Design the base on which a robot's lifting mast stands. Take the middle of the mast's rear edge as datum, forward and left positive. The mast is a steel channel, 250 mm wide and 67 mm deep, welded on top, and it brings up to 150 N m of overturning moment. Below lies an 8 mm chassis plate backed by a 12 mm pad with M12 threads at (22, ±58), (52, ±58), (-125, -25), (-125, 100), (-50, 25) and (-50, 100). The lift motor's stand, 80 mm square and turned by 45°, is centred at (-86, -118). It slides 3 mm each way to tension a belt, and is held by M8 screws at (-50, -153) and (-121, -82) through ears 10 mm thick with 1.6 mm washers. A belt guard is screwed to the front edge with two M4, 60 mm either side. There is room for 200 mm to each side and behind, but for four cable ways, 33 mm across, that come up through the chassis at (-162, -172), (-162, -130), (-156, 165) and (-100, 165) and must stay open.

Mast and lift motor share this plate, so the belt between them keeps its centres when the chassis flexes. It is laser-cut from S235, because the mast is welded to it, and then drilled and tapped.

The front edge and the 250 mm width follow the mast. Behind it the plate runs back to -145 mm, 0.5 mm short of the nearest cable way, and only the right side widens, to -180 mm, to carry the motor stand at both ends of its slide.

Strength does not set the thickness: 150 N m over the 192 mm from front edge to rear bolts is 0.8 kN, shared by two M12. The threads do. At 15 mm, the M8 x 25 screws of the stand get 25 - 10 - 1.6 = 13.4 mm of thread and stay clear of the chassis. The front edge is also high enough for the guard's M4 threads. Their holes are 11.1 mm deep with the core, and break into the front M12 holes after 67 - 52 - 6.75 = 8.25 mm. The guard's M4 x 16 screws pass 9 mm of guard and reach only 7 mm in, so they hold and stay clear of the M12 screws; M4 x 20 would strike them. M12 x 35 screws pass foot and chassis and fill the pad.

The part in FreeCAD (millimetres):

```python
"""Mast foot. x = 0 lies 40 mm behind the mast's rear edge, and z = 0 is the underside."""

import math
import FreeCAD as App
import Part
from FreeCAD import Vector

PITCH = {3: 0.5, 4: 0.7, 5: 0.8, 6: 1, 8: 1.25, 12: 1.75}
CLEAR = {3: 3.4, 4: 4.5, 5: 5.5, 6: 6.6, 8: 9, 12: 13.5}
MAST_X = 40
MAST_W = 250
MAST_DEEP = 67
FOOT_T = 15
FOOT_BOLTS = [(62, -58), (92, -58), (62, 58), (92, 58), (-85, -25), (-85, 100), (-10, 25), (-10, 100)]
SCREW_X = 72
DRIVE_CENTRES = 166.6
DRIVE_ANGLE = 45
LIFT_MOTOR_AT = (SCREW_X - DRIVE_CENTRES * math.cos(math.radians(DRIVE_ANGLE)), -DRIVE_CENTRES * math.sin(math.radians(DRIVE_ANGLE)))
STAND_EAR_Y = 50
GUARD_SCREWS = [(-60, -6), (60, -6)]


def polar(d, angles, at=(0, 0)):
    """Points on a circle: at the given angles, or so many evenly spaced."""
    angles = [360 * k / angles for k in range(angles)] if isinstance(angles, int) else angles
    return [(at[0] + d / 2 * math.cos(math.radians(a)), at[1] + d / 2 * math.sin(math.radians(a))) for a in angles]


def profile(points, z, r=0):
    """A polygon with rounded corners, extruded over z."""
    outline = Part.makePolygon([Vector(x, y, z[0]) for x, y in points + points[:1]])
    height = z[1] - z[0]
    solid = Part.Face(outline).extrude(Vector(0, 0, height))
    if r:
        solid = solid.makeFillet(r, [e for e in solid.Edges if e.BoundBox.ZLength > height / 2])
    return solid


def bore(part, d, z, at, on=App.Placement()):
    for x, y in at:
        hole = Part.makeCylinder(d / 2, abs(z[1] - z[0]), Vector(x, y, min(z)))
        part = part.cut(hole.transformed(on.toMatrix()))
    return part


def tapped(part, m, face, deep, at, on=App.Placement()):
    """A blind thread from face, toward the side that deep's sign gives, with its core hole three pitches further."""
    part = bore(part, m, (face, face + deep), at, on)
    return bore(part, round(m - PITCH[m], 1), (face + deep, face + deep + math.copysign(3 * PITCH[m], deep)), at, on)


# x along the part's y, y along its z, and z along its x
END = App.Placement(Vector(0, 0, 0), App.Rotation(Vector(1, 1, 1), 120))
FOOT_OUTLINE = [(-105, -180), (14, -180), (14, -MAST_W / 2), (MAST_X + MAST_DEEP, -MAST_W / 2), (MAST_X + MAST_DEEP, MAST_W / 2), (-105, MAST_W / 2)]
STAND_SCREWS = polar(2 * STAND_EAR_Y, (DRIVE_ANGLE - 90, DRIVE_ANGLE + 90), LIFT_MOTOR_AT)

foot = profile(FOOT_OUTLINE, (0, FOOT_T), 4)
foot = bore(foot, CLEAR[12], (0, FOOT_T), FOOT_BOLTS)
foot = bore(foot, 8, (0, FOOT_T), STAND_SCREWS)
foot = tapped(foot, 4, MAST_X + MAST_DEEP, -9, [(y, FOOT_T + z) for y, z in GUARD_SCREWS], END)

result = foot
Part.show(result)
```
